A full cleaner tank swings under a drone's payload plate, which is too thin to hold it steady. This part leads the tank's load up to the belly instead.

All depths are below the belly's underside:
- Belly: 2.5 mm plate with a 5.5 mm hole; an M5 x 12 screw comes from above.
- Payload plate: from 90 to 92.5 mm, with a 12.2 mm hole in line.
- Tank cap: a plastic stem below that plate, with a blind bore of 12.2 mm down to 126.5 mm and an M4 bolt across it at 117 mm.
- The payload, with plate and cap, is lifted on to this part from below, partly by feel.
- Load: 26 N downward, and 26 N sideways at 251 mm depth.
- Wet, with cleaner about.

One per aircraft, 150 a year.

Sideways load decides: 26 N x 251 mm = 6.5 N m at the belly. A solid 12 mm bar of 6061-T6 fills the holes with 0.2 mm of play and sees about 40 MPa at its threaded end, so aluminium is strong enough. Stainless steel would stand up to cleaner better, but add some 70 g. Tube would leave too little metal round the M5 thread.

The bar is drawn stock, faced to 125 mm, which stops 1.5 mm short of the bore's floor. It therefore never props the cap off its plate. The upper end is tapped M5, 11 mm deep, and takes the 9.5 mm of screw that passes the belly. Its full face bears on the plate against tipping.

The cross hole, 4.5 mm for the M4 bolt, lies 8 mm from the lower end. A 1 mm chamfer there finds the two holes as the payload comes up. Anodising protects the bar from water and neutral cleaner. Bleach and strongly alkaline cleaner eat through it, so the bar is rinsed after such work. The cap's blind bore would hold cleaner round the lower end, where no rinse reaches, so that end goes in coated with silicone grease. Whenever the payload is off, the bar is wiped, looked over for pitting and greased afresh.

The part in CadQuery (millimetres):

```python
"""Tank post, upright: z = 0 is its lower end, and its top at z = 125 meets the belly's underside."""

import cadquery as cq

M5 = (5, 0.8, 4.2)
CLEAR_M4 = 4.5
POST_TAP = (11, 14)
LEAD_IN = 0.5
TANK_POST_D = 12
TANK_POST_L = 125
TANK_BOLT_AT = 8


def make_tank_post():
    # it takes the tank's weight and swing off the payload plate
    post = (
        cq.Workplane("XY")
        .circle(TANK_POST_D / 2)
        .extrude(TANK_POST_L)
        .faces("<Z")
        .edges()
        .chamfer(2 * LEAD_IN)
    )
    top = cq.Workplane("XY", origin=(0, 0, TANK_POST_L))
    post = post.cut(top.circle(M5[0] / 2).extrude(-POST_TAP[0]))
    post = post.cut(top.circle(M5[2] / 2).extrude(-POST_TAP[1]))
    bolt = (
        cq.Workplane("XZ", origin=(0, 0, TANK_BOLT_AT))
        .circle(CLEAR_M4 / 2)
        .extrude(TANK_POST_D, both=True)
    )
    return post.cut(bolt)


result = make_tank_post()
```
